Embossed carrier tape, 8 mm wide and 0.3 mm thick, wraps part of a pin sprocket in a taping machine. A small free-running roller must keep it from climbing off the pins. Positions across the tape are from its middle.

- Sprocket: the tape lies at a radius of 28.5 mm. The pins are 0.5 mm thick, stand 1.1 mm above that radius and run 2.25 mm to the front.
- Pockets: 3.3 mm wide, centred 1.25 mm to the rear. They must not be pressed.
- Axle: a fixed stainless journal of 4.96 mm diameter, 35.37 mm from the sprocket's axis. It is free from 7.1 mm in front to 7.1 mm behind, between an 8 mm shoulder and a 5.7 mm screw head.
- Tape tension is at most 9.3 N, and the tape moves 4 mm at a time.
- No oil or grease may reach the tape.
- We need 120 a year, two for each machine.

Because no lubricant is allowed, the roller is acetal, which runs dry on the stainless journal. It is turned in one piece without bearings. Even if the tape doubled back round it, the load would be 2 x 9.3 = 19 N, or 19/(5 x 14) = 0.27 MPa in the bore.

The diameter follows from the gap. A 13 mm roller leaves 35.37 - 28.5 - 6.5 = 0.37 mm for 0.3 mm tape. The tape passes freely but cannot climb the 1.1 mm pins.

A groove 6.2 mm wide and 2.5 mm deep lets pins and pockets through. It is off centre, from 2.95 mm in front to 3.25 mm behind, because the pins and pockets are too. That clears the pins by 0.45 mm and the pockets by 0.35 mm, and the roller touches only the tape's two edges. Under the groove 1.5 mm of wall remains round the 5 mm bore.

The length of 14 mm leaves 0.2 mm of end play.

The model, in CadQuery:

```python
"""Guide roller. It bears on the tape's two edges; its groove clears the pins and the pockets."""

import cadquery as cq

TAPE_W = 8
HOLE_EDGE = 1.75
HOLE_TO_POCKET = 3.5
TURRET_Y = -81
HEAD_R = 110
POCKET_Y = TURRET_Y - HEAD_R
HOLE_Y = POCKET_Y - HOLE_TO_POCKET
TAPE_Y = HOLE_Y - HOLE_EDGE + TAPE_W / 2

ROLLER_BORE = 5
GUIDE_ROLLER_D = 13

pocket = POCKET_Y - TAPE_Y
groove_start = pocket - HOLE_TO_POCKET - 0.7
groove_end = pocket + 2

groove = (
    cq.Workplane("XY", origin=(0, 0, groove_start))
    .circle(GUIDE_ROLLER_D / 2 + 1)
    .circle((GUIDE_ROLLER_D - 5) / 2)
    .extrude(groove_end - groove_start)
)

result = (
    cq.Workplane("XY")
    .cylinder(14, GUIDE_ROLLER_D / 2)
    .faces("|Z")
    .edges()
    .chamfer(0.3)
    .faces(">Z")
    .workplane()
    .hole(ROLLER_BORE)
    .cut(groove)
)
```
